An unmanned aircraft has four hinged control surfaces, two on each wing, mirrored left to right. Design their lower skin.

- Datum: the hinge axis and the surface's inboard end. Length available between hinge blocks: 1,189 mm, with a running gap at both ends.
- The upper skin, 0.3 mm thick, forms a nose of 20.6 mm outside radius and wraps it to 12° ahead of straight down. The lower skin bonds inside it.
- Behind the nose both sides close at 8° to the middle plane, ending 133 mm behind the hinge on a 20 mm wide strip.
- A 3.04 mm horn comes out below, 650 mm from the inboard end. It crosses the skin from 12 mm ahead of the hinge to 14 mm behind it.
- A fixed support, 8 mm wide and 36 mm high, centred on the hinge axis in height, enters the nose at mid-length, reaching 5 mm behind the hinge. The surface swings 20° each way round it.
- Keep mass behind the hinge low. Rain.
- 48 a year.

Mass behind the hinge invites flutter, so the sheet is only 0.3 mm thick. In 6061-T6 the skin weighs about 152 x 1,186 x 0.3 mm x 2.7 g/cm³ = 146 g. The section is constant, so it is cut flat with all its openings and then rolled.

The length of 1,186 mm leaves 1.5 mm at each end. The nose part has a radius of 20.15 mm, which fits inside the upper skin with 0.15 mm of glue. It starts 50° ahead of straight down, giving a 38° lap, about 13 mm of bond.

An 11 mm slot at mid-length leaves the support 1.5 mm on each side. The horn's slot is 4.4 mm wide. There are two of them, each 57 mm from the middle, so one skin fits left and right surfaces. The price is a spare slot that lets in some water. The edges are brushed to R0.12 and the outside is painted.

The model, in CadQuery:

```python
"""Elevon bottom. The origin lies on the hinge axis at mid-length, 593 mm from the inboard end; x runs aft, y along the hinge, z up."""

import math
import cadquery as cq

SIDES = (-1, 1)
BOND = 0.15
EDGE_R, EDGE_SHARE = 0.3, 0.4  # sheet too large to tumble has its edges brushed round by hand: radius, and its greatest share of the thickness
ELEVON_R = 20.6
ELEVON_TAIL = 133
ELEVON_FLANK = 8
ELEVON_SKIN, ELEVON_LAP = 0.3, (220, 258)  # the skins lap between these angles of the nose
ELEVON_STEP = ELEVON_SKIN + BOND
ELEVON_L = 1186
REST_REACH = 5
REST_SLOT = 11
HORN_AT = 650
HORN_SLOT = (41, 22, 4.4)  # from so many degrees ahead of the hinge's plumb line to so far behind it, width


def elevon_flank(x, wall):
    """Half the elevon's thickness at x behind its hinge."""
    slope = math.radians(ELEVON_FLANK)
    return (ELEVON_R - wall - x * math.sin(slope)) / math.cos(slope)


def on_nose(radius, turn):
    return radius * math.cos(math.radians(turn)), radius * math.sin(math.radians(turn))


def elevon_skin():
    outer = ELEVON_R - ELEVON_STEP
    inner = outer - ELEVON_SKIN
    start, end = ELEVON_LAP[0], 270 + ELEVON_FLANK
    middle = (start + end) / 2
    slope = math.radians(ELEVON_FLANK)
    tail = elevon_flank(ELEVON_TAIL, ELEVON_STEP)
    return (
        cq.Workplane("XZ", origin=(0, ELEVON_L / 2, 0))
        .moveTo(*on_nose(outer, start))
        .threePointArc(on_nose(outer, middle), on_nose(outer, end))
        .lineTo(ELEVON_TAIL, -tail)
        .lineTo(ELEVON_TAIL - ELEVON_SKIN * math.sin(slope), -tail + ELEVON_SKIN * math.cos(slope))
        .lineTo(*on_nose(inner, end))
        .threePointArc(on_nose(inner, middle), on_nose(inner, start))
        .close()
        .extrude(ELEVON_L)
    )


def rest_slot():
    return (
        cq.Workplane("XY")
        .box(ELEVON_R + 8 + REST_REACH, REST_SLOT, 4 * ELEVON_R, centered=(False, True, True))
        .edges("|Z")
        .fillet(2)
        .translate((-ELEVON_R - 8, 0, 0))
    )


def horn_slot(side):
    ahead, behind, width = HORN_SLOT
    y = side * (HORN_AT - ELEVON_L / 2)
    return (
        cq.Workplane("XZ", origin=(0, y + width / 2, 0))
        .polyline([
            (0, 0),
            (-2 * ELEVON_R * math.tan(math.radians(ahead)), -2 * ELEVON_R),
            (behind, -2 * ELEVON_R),
            (behind, 0),
        ])
        .close()
        .extrude(width)
    )


def make_elevon_bottom():
    skin = elevon_skin().cut(rest_slot())
    # Two, so that one skin serves both wings.
    for side in SIDES:
        skin = skin.cut(horn_slot(side))

    # The edges across the thickness stay as cut; the lines where the nose runs into the flank are smooth.
    bend = on_nose(ELEVON_R - ELEVON_STEP, 270 + ELEVON_FLANK)[0]
    return (
        skin.edges()
        .filter(lambda e: e.Length() > 1.1 * ELEVON_SKIN and abs(e.Center().x - bend) > 0.1)
        .fillet(min(EDGE_R, EDGE_SHARE * ELEVON_SKIN))
    )


result = make_elevon_bottom()
```
